Three contact rails lie loose in the back of a moulded outlet body until this piece locks them in. Depths are measured backward from the body's floor, lengths and widths from the middle of its opening.

- Opening: 68.6 x 21.8 mm. Ribs between the rails end 5.6 mm deep.
- Rails: centred at 7, 0 and -7 mm across, shifted 2, -2 and 2 mm lengthwise. Their flat backs, 2 mm wide, lie 2.66 mm deep. They must have no play, or plugging will strain their solder joints.
- Each rail has two tags, 4.8 x 0.6 mm, running backward 30.9 mm either side of its own middle.
- Windows in both long walls, 4.4 mm wide, at 0 and ±23.6 mm, from 5.36 to 7.76 mm deep. The wall there can spring outward.

Plugs push with up to 60 N. The outer two rails are live at 230 V, the middle one is earth, and all get warm. Quantity: 100,000 yearly.

No play is the point here, so the retainer is made slightly too tall for its space. From the catches' seat to the rails' backs there is 5.10 mm; the piece measures 5.22 mm, so it sits sprung by 0.12 mm.

It is moulded in PA6 V0, which insulates, resists flame and gives a little. A 2 mm plate, 68.2 x 21.4 mm, carries three ridges that back the rails for 57 mm of their length. The ridges are 1.4 mm wide, thinner than the plate, to avoid sink marks. The plate stands 0.2 mm off the body's ribs, so only the rails stop it.

Six catches, 4 mm wide, slope on the entering side and are flat behind. Six slots, 2.2 x 5.4 mm, let the tags through and keep them in place lengthwise. Three of them, where the shifted rails come nearest the plate's ends, run out through its edge by 0.4 mm; the slots' inner faces place the tags, and these stay whole. All of it draws straight from the mould, without slides.

CAD program (FreeCAD, mm):

```python
"""Retainer.

z = 0 is the plate's back, which lies on the catches' seat; +z points forward, to the body's floor.
The names that end in _Z are heights in the body, from the back of its flange, 15.4 mm in front of that floor.
"""

import FreeCAD as App
import Part
from FreeCAD import Vector
from math import cos, radians, sin, tan

OUTLET_PITCH = 23.6
OUTLETS = [-OUTLET_PITCH, 0, OUTLET_PITCH]
BOSS_H = 18
POLE_PITCH, EARTH_OFF = 7, 4
POLES = [(EARTH_OFF / 2, POLE_PITCH), (-EARTH_OFF / 2, 0), (EARTH_OFF / 2, -POLE_PITCH)]  # an outlet's line, earth, neutral
ROOT_R = 0.4
NIP = 0.04  # how far a face that presses is drawn into its seat
FLANGE_T = 4
FLOOR_T = 1.4
GROOVE_Z = FLANGE_T - BOSS_H
FLOOR_Z = GROOVE_Z - FLOOR_T
BOX_L = 68.6
BOX_W = 21.8
RIB_Z = FLOOR_Z - 5.6
RETAINER_T, RETAINER_PLAY, RIDGE_W, TAG_SLOT, TAG_PLAY = 2, 0.2, 1.4, (2.2, 5.4), 0.3
RETAINER_Z = RIB_Z - RETAINER_PLAY - RETAINER_T
CATCH_W = 4
CATCH_H = 0.8
STRIP = 0.6
STRIP_R = 1.2
RIM = 0.6
LEAF_W = 7
LEAN = 8.5
RAIL_Z = FLOOR_Z + NIP - (STRIP + STRIP_R) * (1 + sin(radians(LEAN))) - RIM * cos(radians(LEAN))  # the rims bear on the body's floor
CHANNEL = OUTLET_PITCH + LEAF_W / 2  # half length
RELIEF = 0.6
TAG_ROOT = 1.1
TAG_R = 1.8
TAG_BEND = CHANNEL + RELIEF + TAG_ROOT
TAG_X = TAG_BEND + TAG_R + STRIP / 2

X, Z = Vector(1, 0, 0), Vector(0, 0, 1)


def frustum(length, width, height, dx, dy):
    """A block on z = 0, centred, whose sides lean in by dx and dy at the top."""
    x, y = length / 2, width / 2
    block = Part.makeWedge(-x, 0, -y, dy - y, dx - x, x, height, y, y - dy, x - dx)
    return block.rotated(Vector(), X, 90)


edge = BOX_W / 2 - RETAINER_PLAY

# they back the rails
ridge_h = RAIL_Z + NIP - RETAINER_Z - RETAINER_T
ridge_in = ridge_h * tan(radians(1))
ridge_l = 2 * TAG_BEND - RELIEF - RIDGE_W  # between the centres of the round ends
end = Part.makeCone(RIDGE_W / 2, RIDGE_W / 2 - ridge_in, ridge_h, Vector(), Z, 180)
ridge = frustum(ridge_l, RIDGE_W, ridge_h, 0, ridge_in).multiFuse([
    end.rotated(Vector(), Z, -90).translated(Vector(ridge_l / 2, 0, 0)),
    end.rotated(Vector(), Z, 90).translated(Vector(-ridge_l / 2, 0, 0)),
]).removeSplitter()
ridges = [ridge.translated(Vector(x, y, RETAINER_T)) for x, y in POLES]

# their inner faces place the tags
slot_x = TAG_X - TAG_PLAY + (TAG_SLOT[0] - STRIP) / 2
slot_in = RETAINER_T * tan(radians(3))
slot = frustum(TAG_SLOT[0], TAG_SLOT[1], RETAINER_T, slot_in, slot_in).rotated(Vector(), X, 180)
slots = [slot.translated(Vector(x + side * slot_x, y, RETAINER_T)) for x, y in POLES for side in (-1, 1)]

profile = [(edge - 0.2, 0), (edge + CATCH_H, 0), (edge + CATCH_H, 0.5), (edge - 0.2, RETAINER_T)]
points = [Vector(-CATCH_W / 2, y, z) for y, z in profile]
catch = Part.Face(Part.makePolygon(points + points[:1])).extrude(Vector(CATCH_W, 0, 0))

plate_l = BOX_L - 2 * RETAINER_PLAY
plate_in = RETAINER_T * tan(radians(1))
corner_r = 0.6
corner_x, corner_y = plate_l / 2 - corner_r, edge - corner_r
corner = Part.makeCone(corner_r, corner_r - plate_in, RETAINER_T, Vector(), Z, 90)
corners = [
    corner.rotated(Vector(), Z, angle).translated(Vector(sx * corner_x, sy * corner_y, 0))
    for angle, sx, sy in [(0, 1, 1), (90, -1, 1), (180, -1, -1), (270, 1, -1)]
]
retainer = frustum(plate_l, 2 * corner_y, RETAINER_T, plate_in, 0).multiFuse(
    [frustum(2 * corner_x, 2 * edge, RETAINER_T, 0, plate_in)] + corners
).removeSplitter()

catches = []
for x in OUTLETS:
    catches.append(catch.translated(Vector(x, 0, 0)))
    catches.append(catch.mirror(Vector(), Vector(0, 1, 0)).translated(Vector(x, 0, 0)))
retainer = retainer.multiFuse(catches + ridges).removeSplitter()

# the roots of the ridges
roots = []
for e in retainer.Edges:
    c = e.CenterOfMass
    if abs(c.x) < TAG_X and abs(c.y) < edge - 1 and abs(c.z - RETAINER_T) < 0.1:
        roots.append(e)
retainer = retainer.makeFillet(ROOT_R, roots)
retainer = retainer.cut(slots).removeSplitter()

result = retainer
Part.show(result)
```
